- A finger screw that fixes the thin bars of a head holder for mice. Five on each instrument, so 1,000 a year.
- It goes into M3 threads in three kinds of place, and one screw should suit all.
- Distance from the outer face to what its tip presses on: 5.0 mm in the bar carriers, 3.0 mm in the nose clamp, 5.1 mm in the hinged hood when it is level and up to 6.5 mm when it is tipped fully down.
- The bars are round, 3.94 mm. Each must hold against a push of 10 N when the screw is tightened by fingers alone, with about 0.08 N·m.
- Used with gloves, close to the animal; cleaned with alcohol after each session.

One length has to serve depths of 3.0 to 6.5 mm. With 7 mm of thread the neck still stands 0.5 mm off the face in the deepest place, so the screw always tightens on its tip and never on its shoulder.

Finger torque of 0.08 N·m gives about 80 / (0.2 x 3) = 133 N. With a friction of 0.15 at the tip and at the bore's far wall, that holds about 40 N, four times the push.

The head is 8 mm across and 5 high, knurled for gloves. A neck of 5 mm, 2 high, lifts it off the work so that fingers get round it. The tip is chamfered to a 2.3 mm flat. The screw is turned, threaded and knurled from 303 bar, which needs no coating against alcohol.

The model, in build123d:

```python
"""Bar screw."""

from build123d import *

PITCH = {1.6: 0.35, 2: 0.4, 2.5: 0.45, 3: 0.5, 4: 0.7, 5: 0.8, 6: 1.0}  # ISO 261 coarse
BAR_SCREW = (8, 5, 5, 2, 3, 7)


def spin(*points, mode=Mode.ADD):
    """Revolves a half section of (diameter, z) points about Z."""
    with BuildSketch(Plane.XZ) as half:
        Polygon(*[(d / 2, z) for d, z in dict.fromkeys(points)], align=None)
    revolve(half.sketch, Axis.Z, mode=mode)


def stud(d, length):
    """Half section of a threaded stud that hangs from z = 0, from its tip to its relief."""
    core, relief = d - 1.4 * PITCH[d], 2 * PITCH[d]
    return [(0, -length), (core, -length), (d, -length + (d - core) / 2), (d, -relief), (core, -relief), (core, 0)]


def knob(head_d, head_h, neck_d, neck_h):
    """Half section of a knurled head on its neck, standing on z = 0."""
    top = neck_h + head_h
    return [(neck_d, 0), (neck_d, neck_h), (head_d - 1, neck_h), (head_d, neck_h + 0.5), (head_d, top - 0.5), (head_d - 1, top), (0, top)]


sizes = BAR_SCREW

with BuildPart() as screw:
    spin(*stud(*sizes[4:]), *knob(*sizes[:4]))

result = screw.part
```
